- Bridges the gap between an air cylinder's rod and the rod end that drives a test specimen.
- Datum: centre of the rod end's eye, measured upward along the rod.
- Rod end: M10 male thread that reaches from 17 up to 48 mm. Its round body ends at 14 mm, and a 5 mm thin nut has to fit above that.
- Cylinder rod: M16 x 1.5 male. Its tip is at 128 mm and its thread runs up to 157 mm; an 8 mm thin nut goes on it.
- The joint must be tightened and locked with ordinary spanners, and allow a few millimetres of height setting.
- Force 450 N, push and pull, about once a second for 200,000 cycles.
- Four a year; laboratory air.

Two male threads face each other with 80 mm between them, so the part is a long round nut: 30 mm bar, 123 mm long, turned and tapped from both ends. Free-cutting steel suits the deep threads, and stress decides nothing, since 450 N on the section at the spanner flats is about 1 MPa.

It spans from 23 to 146 mm. That leaves room for the thin nut under it, and 11 mm of rod thread above it for the other nut. The rod end engages by 25 mm in a thread 30 mm deep, and the rod by 18 mm in one 24 mm deep. The spare depth is for setting the height: the nuts leave 1 mm of travel below and 3 mm above, so the joint can be made 4 mm shorter. Unscrewing the rod end makes it up to 10 mm longer, with 15 mm still engaged.

Two flats, 27 mm across and 18 mm long, hold a spanner near the upper nut while that is locked. The end edges have 1 mm chamfers and the part is blackened.

The model, in CadQuery:

```python
"""Rod extension. Its lower end lies on z = 0, which is 23 mm above the centre of the rod end's eye."""

from math import radians, tan
import cadquery as cq

THREADS = {"M10": (10, 1.5, 8.5), "M16x1.5": (16, 1.5, 14.5)}
EXTENSION_D = 30
EXTENSION_L = 123
EXTENSION_FLATS = (27, 95, 113)


def tapped(z, along, size, deep):
    """A tapped hole on the axis, from height z up (along = 1) or down (along = -1)."""
    d, pitch, core = THREADS[size]
    depth = round(deep + 3 * pitch)
    point = core / 2 * tan(radians(31))
    corners = [(0, 0), (d / 2, 0), (d / 2, deep), (core / 2, deep), (core / 2, depth), (0, depth + point)]
    return (
        cq.Workplane("XZ")
        .polyline([(u, z + along * v) for u, v in corners])
        .close()
        .revolve(360, (0, 0), (0, 1))
    )


af, low, high = EXTENSION_FLATS
flats = (
    cq.Workplane("XY")
    .workplane(offset=low)
    .rarray(af + EXTENSION_D, 1, 2, 1)
    .rect(EXTENSION_D, EXTENSION_D)
    .extrude(high - low)
)

result = (
    cq.Workplane("XY")
    .circle(EXTENSION_D / 2)
    .extrude(EXTENSION_L)
    .edges("%CIRCLE")
    .chamfer(1)
    .cut(flats)
    .cut(tapped(0, 1, "M10", 30))
    .cut(tapped(EXTENSION_L, -1, "M16x1.5", 24))
)
```
